At the foot of the pipette's plunger rod we need a piece that does three things: it stops the rod at the top, pushes the pistons' drive rod, and lands on a sprung seat that the thumb feels as the first stop.

Zero is the upper stop, and depths run down from it.

- Upper stop: the flat end of a hollow screw, bore 3.6 mm, ringed out to 7.5 mm.
- Plunger rod: a 3 mm hexagon ends at zero. Below it is a knurled spigot, 2.56 mm by 4 mm.
- Drive rod: topped by a domed screw head, 4.7 mm across, at 7.5 mm. It pushes up with 7.7 N and does not turn, while the plunger rod turns up to 27 times.
- Sprung seat: a PEEK ring with a 6.7 mm hole, its top at 16.5 mm. It must be met after exactly 15 mm of travel, through a 7.9 mm bore.

The thumb can press with 40 N. Steam at 121 °C; 4,000 pieces a year.

Stop, pusher and striker fit in one turned piece: a 7.5 mm flange on a 5.5 mm stem.

The flange's top meets the upper stop and its underside meets the seat. With 16.5 mm between those two and a travel of 15 mm, it has to be 1.5 mm thick. Its diameter clears the 7.9 mm bore by 0.2 mm a side and overlaps the seat's hole by 0.4 mm all round. At 40 N that narrow band presses on the PEEK with 40 / 8.9 = 4.5 MPa.

The stem goes through the seat with 0.6 mm to spare a side and brings the total length to 7.5 mm, where the drive rod waits. Its flat end turns on the domed screw head when the volume is set.

The bore is 2.5 mm, which gives the knurled spigot 0.06 mm of press. It is 5.5 mm deep for a 4 mm spigot, so the hexagon's shoulder, not the spigot's tip, comes to rest on the collar.

Stainless 303 turns easily, takes the repeated landings and does not rust in steam.

The model, in CadQuery:

```python
"""Rod collar. X runs up from the stem's lower end; the brief's zero, at the flange's top, is x = 7.5."""

import cadquery as cq

STOP_D = 7.5
ROD_END_D = 2.5
ROD_END_L = 4
COLLAR_T = 1.5
COLLAR_L = 7.5


def turned(*outline):
    """Revolves an outline of (x, radius) about the X axis."""
    return cq.Workplane("XY").polyline(outline).close().revolve(360, (0, 0, 0), (1, 0, 0))


def collar_outline():
    flange, r = COLLAR_L - COLLAR_T, STOP_D / 2
    return [(0, 0), (0, 2.45), (0.3, 2.75), (flange, 2.75), (flange, r), (COLLAR_L, r), (COLLAR_L, 0)]


top, r = COLLAR_L, ROD_END_D / 2
collar = turned(*collar_outline()).cut(
    turned((top, 0), (top, r), (top - ROD_END_L - 1.5, r), (top - ROD_END_L - 2.3, 0))
)

result = collar
```
